- Job: carry one guide roller under a carriage, and move it sideways to take out play against the rod, by at least 0.4 mm either way.
- Roller: 8 mm bore, 11 mm wide. A 1.6 mm washer separates it from the carriage's underside.
- Carriage: 8.4 mm thick here, with a 6.03 mm hole. Above lies a recess 8.5 mm deep for an M6 lock nut; nothing may stand above it.
- Below the underside there are 16 mm to the edge of the skirt. A thin spanner can reach in there from the side.
- Load: up to 250 N along the axle, applied by the rod 14 mm from the roller's axis.
- Setting must hold through two shifts a day, in card dust and oil.
- 3,000 a year.

The roller sits on a 7.98 mm journal whose axis lies 0.5 mm off the stud's. Turning the axle half round moves the roller 1 mm in all, and the lock nut then holds it.

It is turned from stainless 303 hexagon bar on two centres. The bar's own flats make the 10 mm head, and the material needs no plating in a close bore. The head is 3 mm thick, so roller, washer and head end 15.6 mm below the carriage, inside the skirt.

The journal is 10.7 mm long, shorter than the 11 mm roller, so the nut clamps the roller's inner ring. The 6 mm stud ends 28.5 mm above the head, 1 mm below the carriage's top. That is 7.5 mm above the nut's seat. The lock nut is therefore the low DIN 985, 6 mm high, which the stud passes by 1.5 mm. An ISO 7040 nut is up to 8 mm high: the stud would end up to 0.5 mm below its top, inside the nylon ring, and the setting might not hold. The worst load bends the stud with 250 x 14 = 3.5 N m. If the clamped washer took none of that, the stud would see 165 MPa of bending, under this steel's yield of roughly 200 MPa or more. The nut's pull comes on top, so the joint is to be tested.

The model, in build123d:

```python
"""Eccentric axle. The origin is on the stud's axis, on top of the head, 12.6 mm below the carriage's underside; Z points up."""

from build123d import *

EDGE_BREAK = 0.3
THREAD_START = 0.7
ROLLER_W = 11
ROLLER_BORE = 8
ECCENTRIC = 0.5
AXLE_HEX, AXLE_HEAD, AXLE_JOURNAL, AXLE_STEP, AXLE_L = 10, 3, ROLLER_BORE - 0.02, ROLLER_W - 0.3, 28.5  # the stud passes a DIN 985 nut by 1.5
UP = (Align.CENTER, Align.CENTER, Align.MIN)
throw = ECCENTRIC

with BuildPart() as axle:
    with BuildSketch():
        RegularPolygon(AXLE_HEX / 2, 6, major_radius=False)
    extrude(amount=-AXLE_HEAD)
    with Locations((throw, 0)):
        Cylinder(AXLE_JOURNAL / 2, AXLE_STEP, align=UP)
    chamfer(axle.edges().group_by(Axis.Z)[-1], EDGE_BREAK)
    Cylinder(6 / 2, AXLE_L, align=UP)
    chamfer(axle.edges().group_by(Axis.Z)[-1], THREAD_START)

result = axle.part
```
